In a flat wire EDM vise this jaw slides along a rail and presses the work against a fixed jaw 14 mm thick and 32.5 mm high. Origin: gripping face at the rail's top, mid-thickness; x away from the work, y down to the table side, z outwards. Sizes in mm.

- Rail faces: y -4.5 and 4.5. Below z -4.2 the second steps back to y 3.0. The jaw must not lift off; side play at most 0.05.
- Screw: ball end, radius 1.9, centred near x 41, z 19.6. It pushes with 4.8 kN towards work and rail, at 39 to 53° to the rail.
- The screw's fork: two legs 9 wide, 9.2 apart, joined by a bridge 46 from their pivot, which lies at z -7.5, x 7.8 to 20.6.
- Ledge plate, 2.6 thick, on the table side: M4 x 12 cap screws from the other side at x 5, z 6.5 and 26.5, ending flush.
- Wet, with sliding wear. Yearly need: 600.

The jaw has to slide closely, stay on the rail and let a fork swing past it. I mill it from stainless 420 bar, broach the undercut, harden it, and grind the guide and gripping face.

A 3 mm skirt rests on the rail's upper face. On the table side a 7 mm skirt hooks under the rail's step with 0.03 mm of play, which holds the jaw down when work gripped near the outer edge tries to tip it. The hook's top is 1.23 mm below the short skirt's end, so a wheel 1 mm wide can pass and grind it.

A slanted recess in each face, 16.5 mm wide, gives the 9 mm legs room to swing. The neck left between them is 8.5 mm thick and passes the 9.2 mm gap.

The back is cut at 45 degrees, square to the screw in mid-stroke, with a ball seat of 2 mm radius. From there the push meets the rail 21 mm behind the gripping face, well inside the 46.5 mm sole.

The part in FreeCAD (millimetres):

```python
"""Sliding jaw. Origin: where the gripping face meets the rail's top."""

import FreeCAD as App
import Part
from FreeCAD import Vector
from math import cos, radians, sin

HEIGHT = 90
THICK = 14
FIXED_JAW_L = 30
RAIL_TOP = 57.5
RAIL_T = 9
LIP_T, LIP_OUT = 4.2, 1.5  # the rail's rear flank is cut back under a lip, which the jaw hooks under
ROOT_R = 0.5  # in the corners of channels, recesses and guide, against cracks in the quench
RAIL_CHAMFER = 0.5  # on rail and hook; each clears the other's round corner
JAW_L, JAW_H = 46.5, HEIGHT - RAIL_TOP
SKIRT = 3  # in use the jaw lies on this skirt, with no play, and both ledges are then in one plane
REAR_SKIRT = 7  # its hook keeps the jaw on the rail and its nose down, and its depth limits droop
GUIDE_PLAY, LIP_CLEAR = 0.03, ROOT_R  # at the hook's two ground faces; beside the lip, for a round corner
SOLE_RELIEF = 0.3  # over the hook, where no wheel reaches, the sole stands clear of the rail
ANGLE = 45  # of the recesses to the rail
SLOPE = 19  # run and rise of the face that the screw bears on
SEAT_R, SEAT_DEPTH, SEAT_Z = 2, 1.5, 19.3  # a ball seat in that face, so high above the rail
RECESS_W, RECESS_LAND = 16.5, 0.5
NECK_T = 8.5  # what the two recesses leave
SCREW_CLEAR, SCREW_CBORE, SCREW_DEPTH = 4.5, 7.5, 4.6
SCREW_INSET, SCREW_SPAN, SCREW_Z = 5, 20, 74
COS, SIN = cos(radians(ANGLE)), sin(radians(ANGLE))
FIXED_SCREWS = [(FIXED_JAW_L - SCREW_INSET, SCREW_Z + i * SCREW_SPAN / 2) for i in (-1, 1)]
JAW_SCREWS = [(SCREW_INSET, z - RAIL_TOP) for _, z in FIXED_SCREWS]
JAW_OUTLINE = [(0, -REAR_SKIRT), (0, JAW_H), (JAW_L - SLOPE, JAW_H), (JAW_L, JAW_H - SLOPE), (JAW_L, -REAR_SKIRT)]
GUIDE_FRONT, GUIDE_REAR = -RAIL_T / 2, RAIL_T / 2 + LIP_CLEAR
HOOK_TIP, HOOK_TOP = RAIL_T / 2 - LIP_OUT + GUIDE_PLAY, -LIP_T - GUIDE_PLAY
SOLE_END = HOOK_TIP - ROOT_R
SEAT = Vector(JAW_L + JAW_H - SLOPE - SEAT_Z, 0, SEAT_Z) + Vector(COS, 0, SIN) * (SEAT_R - SEAT_DEPTH)  # its centre
RECESS_LOW = JAW_L - (JAW_H - SLOPE) * COS / SIN - RECESS_LAND / SIN
RECESS_HIGH = RECESS_LOW - RECESS_W / SIN


def prism(points, extrusion):
    return Part.Face(Part.makePolygon(points + points[:1])).extrude(extrusion)


def is_along(edge, direction):
    return edge.Curve.Direction.cross(direction).Length < 1e-6


jaw = prism([Vector(x, -THICK / 2, z) for x, z in JAW_OUTLINE], Vector(0, THICK, 0))

recess = prism(
    [Vector(x, -NECK_T / 2, z) for x, z in [
        (RECESS_HIGH - SKIRT * COS / SIN, -SKIRT), (RECESS_LOW, -SKIRT), (RECESS_LOW, 0),
        (RECESS_LOW + JAW_L * COS, JAW_L * SIN), (RECESS_HIGH + JAW_L * COS, JAW_L * SIN),
    ]],
    Vector(0, -THICK, 0),
)
recess = recess.makeFillet(ROOT_R, [
    e for e in recess.Edges
    if abs(e.CenterOfMass.y + NECK_T / 2) < 1e-6 and is_along(e, Vector(COS, 0, SIN))
])
jaw = jaw.cut(recess).cut(recess.mirror(Vector(0, 0, 0), Vector(0, 1, 0)))

# below the sole the recesses run right through
passage = prism(
    [Vector(x, -THICK, z) for x, z in [
        (RECESS_HIGH - REAR_SKIRT * COS / SIN, -REAR_SKIRT), (RECESS_LOW, -REAR_SKIRT), (RECESS_LOW, 0),
        (RECESS_HIGH, 0),
    ]],
    Vector(0, 2 * THICK, 0),
)
jaw = jaw.cut(passage)

guide = prism(
    [Vector(0, y, z) for y, z in [
        (-THICK, -REAR_SKIRT), (HOOK_TIP, -REAR_SKIRT), (HOOK_TIP, HOOK_TOP - RAIL_CHAMFER),
        (HOOK_TIP + RAIL_CHAMFER, HOOK_TOP), (HOOK_TIP + RAIL_CHAMFER, 0), (GUIDE_FRONT, 0),
        (GUIDE_FRONT, -SKIRT), (-THICK, -SKIRT),
    ]],
    Vector(JAW_L, 0, 0),
)
corner = Vector(JAW_L / 2, GUIDE_FRONT, 0)
guide = guide.makeFillet(ROOT_R, [min(guide.Edges, key=lambda e: (e.CenterOfMass - corner).Length)])
undercut = Part.makeBox(JAW_L, GUIDE_REAR - SOLE_END, SOLE_RELIEF - HOOK_TOP, Vector(0, SOLE_END, HOOK_TOP))
undercut = undercut.makeFillet(ROOT_R, [e for e in undercut.Edges if is_along(e, Vector(1, 0, 0))])
jaw = jaw.cut(guide).cut(undercut)

seat = Part.makeSphere(SEAT_R)
seat.Placement = App.Placement(SEAT, App.Rotation(Vector(0, 1, 0), -ANGLE))
jaw = jaw.cut(seat)

for x, z in JAW_SCREWS:
    start = Vector(x, -THICK / 2, z)
    jaw = jaw.cut(Part.makeCylinder(SCREW_CLEAR / 2, THICK, start, Vector(0, 1, 0)))
    jaw = jaw.cut(Part.makeCylinder(SCREW_CBORE / 2, SCREW_DEPTH, start, Vector(0, 1, 0)))

result = jaw.removeSplitter()
Part.show(result)
```
